A rolling shelf carriage has two uprights of 20 mm square tube. This member joins them near the top and carries two guide wheels that stop the carriage from tipping forward.

- The uprights' facing sides are 425 mm apart.
- The wheel axles are upright, 160 mm either side of the middle and 15 mm behind the uprights' front faces.
- Each wheel screws into a steel pad, 19 mm square and 6 mm thick, which is welded on and then tapped M5 right through. The pads' undersides lie 5.5 mm below the uprights' top ends.
- Basket slots in the uprights' front faces reach to 23.5 mm below the top ends and must stay free.
- Each wheel brings 40 N, forward or back.
- 3,000 a year, for a damp kitchen.

The space between the pads and the basket slots is 18 mm high. A stock tube 20 mm deep and 12 mm high fits it and lies flush with the 20 mm uprights front and back. It is S235 with a 2 mm wall, sawn square to 425 mm, welded between the uprights and powder coated with them.

Strength doesn't decide the section. A wheel sits 52.5 mm from its upright, so 40 N makes 2.1 N m at most, about 4 MPa in this tube.

Two 5.5 mm holes go through the top wall only, at 160 mm either side of the middle and 5 mm behind the tube's centre line, under the wheel axles. They let the M5 tap run out below each pad after welding.

CAD program (FreeCAD, mm):

```python
"""Carriage tube."""

import FreeCAD as App
import Part
from FreeCAD import Vector

M4, M5, M6 = 4, 5, 6
CLEAR = {M4: 4.5, M5: 5.5, M6: 6.6}
SIDES = (-1, 1)
BASKET = {"Small": (430, 255, 187, 13), "Large": (445, 380, 305, 19)}
TUBE = 20
CARRIAGE_TUBE = (TUBE, 12, 2, 2.5)
GUIDE_WHEEL_X = 160
GUIDE_WHEEL_Y = 15


def rounded_bar(length, w, h, r):
    bar = Part.makeBox(length, w, h, Vector(-length / 2, -w / 2, -h / 2))
    return bar.makeFillet(r, [e for e in bar.Edges if e.BoundBox.XLength > length / 2])


def tube(section, length):
    w, h, wall, r = section
    outer = rounded_bar(length, w, h, r)
    inner = rounded_bar(length, w - 2 * wall, h - 2 * wall, r - wall)
    return outer.cut(inner)


holes = [
    Part.makeCylinder(
        CLEAR[M5] / 2,
        CARRIAGE_TUBE[2] + 1,
        Vector(side * GUIDE_WHEEL_X, GUIDE_WHEEL_Y - TUBE / 2, CARRIAGE_TUBE[1] / 2),
        Vector(0, 0, -1),
    )
    for side in SIDES
]

result = tube(CARRIAGE_TUBE, BASKET["Large"][0] - TUBE).cut(holes)
Part.show(result)
```
